Eight of these hold the two decks of a small racing quadcopter apart, so we need 800 a year. The faces of the decks must stand 30 mm apart, because a camera that sweeps 28.2 mm tilts between them.

Each deck has a 3.2 mm hole on the post's axis. An M3 screw comes from each end: it enters 6 mm from below, and 4.5 or 6 mm from above. Allow about 600 N of clamp from each screw. The posts also carry slide-on covers with a 5.4 mm bore, which must pass over the whole length. The craft flies outdoors in dry weather and lands on grass.

A round spacer with a thread in each end is lathe work, and 6061-T6 aluminium turns well and is light. Black anodising protects it outdoors.

The diameter is 5 mm. That slides through the 5.4 mm covers with 0.2 mm all round and leaves 1 mm of wall outside the M3 thread. The chamfered end bears on the deck with 8.6 mm² round the 3.2 mm hole, so 600 N of clamp means 70 MPa, about a quarter of yield.

Length is 30 mm between faces. Each end is threaded 8 mm deep, 2 mm more than the longest screw enters, over a 2.5 mm hole drilled 11 mm deep to give the tap room. About 6.5 mm stays solid between the drill points. Both rims have a 0.2 mm chamfer.

The model, in CadQuery:

```python
"""Post."""

from math import radians, tan
import cadquery as cq

POST_D = 5
POST_H = 30
POST_THREAD, POST_DRILL = 8, 11  # depth from each end
M3_CORE = 2.5

point = M3_CORE / 2 / tan(radians(59))
hole = (
    cq.Workplane("XZ")
    .polyline([
        (0, 0),
        (1.5, 0),  # M3
        (1.5, POST_THREAD),
        (M3_CORE / 2, POST_THREAD),
        (M3_CORE / 2, POST_DRILL),
        (0, POST_DRILL + point),
    ])
    .close()
    .revolve(360, (0, 0, 0), (0, 1, 0))
)
post = (
    cq.Workplane("XY")
    .circle(POST_D / 2)
    .extrude(POST_H)
    .edges("%CIRCLE")
    .chamfer(0.2)
    .cut(hole)
    .cut(hole.mirror("XY", (0, 0, POST_H / 2)))
)

result = post
```
